The most heavily loaded pinion in our servo is yours: it drives the output wheel. It turns on a fixed hardened pin of 2.005 mm, and a larger wheel pressed on it brings the torque.

Heights are from the face of the gear below, on the same pin.
- Output wheel: 33 teeth, module 0.5, 20°, −0.4 module of shift, 10.75 mm away, teeth from 0.05 to 4.05 mm. Ratio 3.3:1.
- Pressed-on wheel: 2.2 mm thick, from 4.5 to 6.7 mm. Its hole will be broached to suit your pinion.
- A bronze thrust face is at 7.0 mm. Leave 0.05 mm at each end.

At stall it receives 630 mN·m, and the last mesh carries 253 N. Top speed is 300 rpm. The gearbox is greased and may see damp. We need 50,000 a year.

With 33 teeth opposite and 10.75 mm between centres, the pinion has 10 teeth. They need +0.4 module of shift to avoid most of the undercut.

253 N on a 4 mm face puts about 1,860 MPa on the flanks, so the part is stainless steel 420 hardened to 54 HRC.

Its length is 6.9 mm, which uses the 7.0 mm space less the two end floats. The full teeth run for 4.45 mm, from the output wheel's lower edge to 0.45 mm past its upper one. Above that they are turned down from 6.4 to 5.32 mm. These stubs key into the broached wheel, and the shoulder sets its height. The stubs are 2.45 mm long, 0.25 mm more than the wheel, so the pinion and not the wheel meets the thrust face.

The 2.03 mm bore leaves running clearance for grease on the pin and 1.06 mm of steel under the roots. One hob pass cuts the working teeth and the keys, so they line up.

The part in CadQuery (millimetres):

```python
"""Pinion C, drawn upside down: z = 0 is the stub end, which faces the thrust face, and z runs toward the gear below."""

import math
import cadquery as cq

LEAD_IN = 0.3
MODULE, TEETH, ANGLE = 0.5, 10, 20
SHIFT, ROOT_FILLET = 0.4, 0.38  # in modules
BACKLASH = 0.012  # off each gear's teeth: 0.25 degrees at the output, and 0.7 with the play on pins and bearings
PRESS = 0.02
LENGTH, STUB_D, STUB_L = 6.9, 5.3, 2.45
GEAR_EDGE = 0.1
RUNNING_BORE = 2.03

tip_d = MODULE * (TEETH + 2 + 2 * SHIFT)
root_d = MODULE * (TEETH - 2.5 + 2 * SHIFT)


def polar(r, angle):
    return r * math.cos(angle), r * math.sin(angle)


def flank():
    """Radius and half angle along a tooth's side: two points of the root fillet, then the involute from its foot to the tip."""
    pressure, root, fillet_r = math.radians(ANGLE), root_d / 2, ROOT_FILLET * MODULE
    base = MODULE * TEETH / 2 * math.cos(pressure)
    at_base = (math.pi / 2 + 2 * SHIFT * math.tan(pressure) - BACKLASH / MODULE) / TEETH + math.tan(pressure) - pressure
    first, last = (math.sqrt(max((r / base) ** 2 - 1, 0)) for r in (root + fillet_r, tip_d / 2))
    rolls = [first + (last - first) * k / 4 for k in range(5)]
    involute = [(base * math.hypot(1, roll), at_base - roll + math.atan(roll)) for roll in rolls]
    foot, wide = involute[0]
    return [(root, wide + fillet_r / root), (root + 0.3 * (foot - root), wide + 0.2 * fillet_r / root), *involute]


def toothed():
    """A spur gear in plan, with one tooth on +x."""
    side, step = flank(), 2 * math.pi / TEETH
    (root, wide), tip = side[0], side[-1][0]
    plan = cq.Workplane("XY").moveTo(*polar(root, -wide))
    for k in range(TEETH):
        middle = k * step
        up = [polar(r, middle - half) for r, half in side]
        down = [polar(r, middle + half) for r, half in reversed(side)]
        plan = (
            plan.threePointArc(up[1], up[2])
            .spline(up[3:], includeCurrent=True)
            .threePointArc(polar(tip, middle), down[0])
            .spline(down[1:-2], includeCurrent=True)
            .threePointArc(down[-2], down[-1])
            .threePointArc(polar(root, middle + step / 2), polar(root, middle + step - wide))
        )
    return plan.close()


def stub_section():
    """Radius and height along a pinion's stubs, from their lead-in to the shoulder."""
    stub = (STUB_D + PRESS) / 2
    return [(stub - GEAR_EDGE, 0), (stub, LEAD_IN), (stub, STUB_L)]


outside = tip_d
around_stub = (
    cq.Workplane("XZ")
    .polyline([*stub_section(), (outside, STUB_L), (outside, 0)])
    .close()
    .revolve(360, (0, 0, 0), (0, 1, 0))
)

result = (
    toothed()
    .extrude(LENGTH)
    .cut(around_stub)
    .faces(">Z")
    .workplane(origin=(0, 0, 0))
    .hole(RUNNING_BORE)
)
```
